The wearer of a prosthetic hand turns its wrist by this outer grip, against clicks of about 2.2 N m, and it also houses two hand-worked catches. Measured forward from the front face of the wrist's disc, which is 45.7 mm across, 2.2 mm thick and has three M2 screw holes evenly spaced at 20 mm radius, one of them toward the back of the hand: a coupling ring lies 3.2 mm behind and the hand's base 14.8 mm ahead, and a cuff allows 57 mm across. The base flexes 40° each way about a thumb-to-little-finger axis 30.5 mm ahead, and its edge then dips into the grip, which must stay open there. On the thumb side a 14 × 10 mm oval button, centred 5.5 mm ahead, is pressed 3.2 mm inward against a 5 mm coil spring on the far side, 3.7 mm ahead, whose end sits 22.5 mm off the axis; on the palm side a slide with a 4 mm neck, its front end at 8.9 mm, draws back 2.6 mm, under a thumb pad 8.8 mm wide outside. Yearly need: 300.

At 25 mm radius, 2.2 N m takes about 88 N round the rim, so the surface needs a tread. With that tread, inside bosses and two cross openings, a mould would need several slides. At 300 a year I sinter it in PA12.

The tube is 17.5 mm long with a 46 mm bore over the disc and a 48.4 mm root, a wall of 1.2 mm. Nineteen rows of grooved blocks rise to 50.6 mm; the twentieth is left out for the slide's thumb pad.

Three bosses hold M2 inserts at 20 mm radius. The torque puts 2.2/0.02/3 = 37 N on each screw.

Inside, two flats 42 mm apart thicken the wall. One guides the button in an oval hole with 0.3 mm of play, and the other has the spring's 5.4 mm pocket. The slide's slot is 4.4 mm wide, open to the rear, and its closed end stops the slide.

The part in CadQuery (millimetres):

```python
"""Collar. The grip by which the wrist is turned, screwed fast to the wrist body's disc.

X runs forward from the collar's front edge, so the disc's front face lies at x = -14.5; the thumb side is -Y and the palm side -Z."""

import math
import cadquery as cq

INSERT_D, INSERT_L = 3, 3
FLEX_X = 16
DISC_FRONT = -14.5
NOTCH_R = 22.3
LOCK_GAP = 0.3
LOCK_X = FLEX_X - NOTCH_R - 0.2
LOCK_STEM_W = 5.1
LOCK_SHOULDER_Y = 10.5
LOCK_SEAT_Y = 22.5
LOCK_SPRING_D = 5
LOCK_SPRING_X = -10.8
LOCK_BUTTON, LOCK_BUTTON_H = (14, 10), 4
COLLAR_D, COLLAR_ROOT_D, COLLAR_BORE, COLLAR_L, COLLAR_FLATS, COLLAR_FLATS_L = 50.6, 48.4, 46, 17.5, 42, 12
COLLAR_SCREW_R, COLLAR_BOSS_L = 20, 5.5
COLLAR_BLOCKS, BLOCK_L, BLOCK_W, BLOCK_WAIST, BLOCK_GROOVE = 20, 6.2, 5.8, 3.6, (3.2, 1.1, 0.45)
RELEASE_PLAY = 0.2
RELEASE_TRAVEL = 2.6
RELEASE_L = 6.3
RELEASE_NECK = 4
BOSS_D = 5.6
LOCK_SPRING_L = LOCK_SEAT_Y - LOCK_SHOULDER_Y
COLLAR_SCREWS = [(COLLAR_SCREW_R * math.cos(math.radians(a)), COLLAR_SCREW_R * math.sin(math.radians(a))) for a in (90, 210, 330)]


def across(x=0):
    """The sketch plane (y, z) at x; it faces +X."""
    return cq.Workplane("YZ", origin=(x, 0, 0))


def turned(profile):
    """Revolves corners (x, radius) about X."""
    return cq.Workplane("XY").polyline(profile).close().revolve(360, (0, 0, 0), (1, 0, 0))


root, bore, crest = COLLAR_ROOT_D / 2, COLLAR_BORE / 2, COLLAR_D / 2

end, neck = COLLAR_L / 2 - 0.5, COLLAR_L / 2 - 0.5 - BLOCK_L
half = [(end, BLOCK_W / 2), (neck + 0.9, BLOCK_W / 2), (neck - 0.7, BLOCK_WAIST / 2), (0.7 - neck, BLOCK_WAIST / 2), (-neck - 0.9, BLOCK_W / 2), (-end, BLOCK_W / 2)]
tread = (
    cq.Workplane("XY", origin=(-COLLAR_L / 2, 0, bore + 0.3))
    .polyline(half + [(-u, -v) for u, v in half])
    .close()
    .extrude(3)
    .edges("|Z and (>X or <X)")
    .fillet(0.8)
)
tread = tread.intersect(
    turned([(0, 0), (0, root), (-1.6, crest), (-BLOCK_L, crest), (-BLOCK_L - 1.2, crest - 0.5), (BLOCK_L + 1.2 - COLLAR_L, crest - 0.5), (BLOCK_L - COLLAR_L, crest),
            (1.6 - COLLAR_L, crest), (-COLLAR_L, root), (-COLLAR_L, 0)])
)
# a short groove in each block
tread = tread.cut(
    cq.Workplane("XY", origin=(-COLLAR_L / 2, 0, crest - BLOCK_GROOVE[2]))
    .rarray(COLLAR_L - BLOCK_L - 1.6, 1, 2, 1)
    .slot2D(*BLOCK_GROOVE[:2])
    .extrude(1)
)

collar = turned([(0, bore + 0.5), (0, root), (-COLLAR_L, root), (-COLLAR_L, bore), (-0.8, bore)])
for k in range(COLLAR_BLOCKS):
    if 2 * k != COLLAR_BLOCKS:  # the release slide takes the place of one block
        collar = collar.union(tread.rotate((0, 0, 0), (1, 0, 0), 360 * k / COLLAR_BLOCKS))

# flats that guide the lock's button and seat its spring
flats = (
    across(DISC_FRONT).circle(bore + 0.5).extrude(COLLAR_FLATS_L)
    .cut(across(DISC_FRONT).rect(COLLAR_FLATS, COLLAR_D).extrude(COLLAR_FLATS_L))
)
collar = collar.union(flats)

# bosses for the inserts
boss = (
    across(DISC_FRONT)
    .moveTo(BOSS_D / 2, COLLAR_SCREW_R)
    .lineTo(BOSS_D / 2, bore)
    .lineTo(-BOSS_D / 2, bore)
    .lineTo(-BOSS_D / 2, COLLAR_SCREW_R)
    .threePointArc((0, COLLAR_SCREW_R - BOSS_D / 2), (BOSS_D / 2, COLLAR_SCREW_R))
    .close()
    .extrude(COLLAR_BOSS_L)
)
for turn in (0, 120, 240):
    collar = collar.union(boss.rotate((0, 0, 0), (1, 0, 0), turn))
collar = collar.cut(across(DISC_FRONT).pushPoints(COLLAR_SCREWS).circle(INSERT_D / 2).extrude(INSERT_L + 1.5))

spring_room = cq.Workplane("XZ", origin=(LOCK_SPRING_X, LOCK_SEAT_Y, 0)).circle((LOCK_SPRING_D + 0.4) / 2).extrude(LOCK_SPRING_L)
button_room = (
    cq.Workplane("XZ", origin=(LOCK_X - LOCK_STEM_W / 2, 2 * LOCK_BUTTON_H - COLLAR_D / 2 - LOCK_GAP, 0))
    .slot2D(LOCK_BUTTON[0] + 2 * LOCK_GAP, LOCK_BUTTON[1] + 2 * LOCK_GAP, 90)
    .extrude(2 * LOCK_BUTTON_H)
)
collar = collar.cut(spring_room).cut(button_room)

# the button's guide is open toward the disc
guide = (
    across(DISC_FRONT).circle(bore).extrude(LOCK_BUTTON[1] / 2)
    .intersect(across(DISC_FRONT).center(-root / 2, 0).rect(root, LOCK_BUTTON[1]).extrude(LOCK_BUTTON[1] / 2))
)
collar = collar.cut(guide)

# the slide's slot
slot = (
    cq.Workplane("XY")
    .box(COLLAR_L + DISC_FRONT + RELEASE_TRAVEL + RELEASE_L, RELEASE_NECK + 2 * RELEASE_PLAY, COLLAR_D, centered=(False, True, False))
    .translate((-COLLAR_L, 0, -COLLAR_D))
)
collar = collar.cut(slot)

result = collar
```
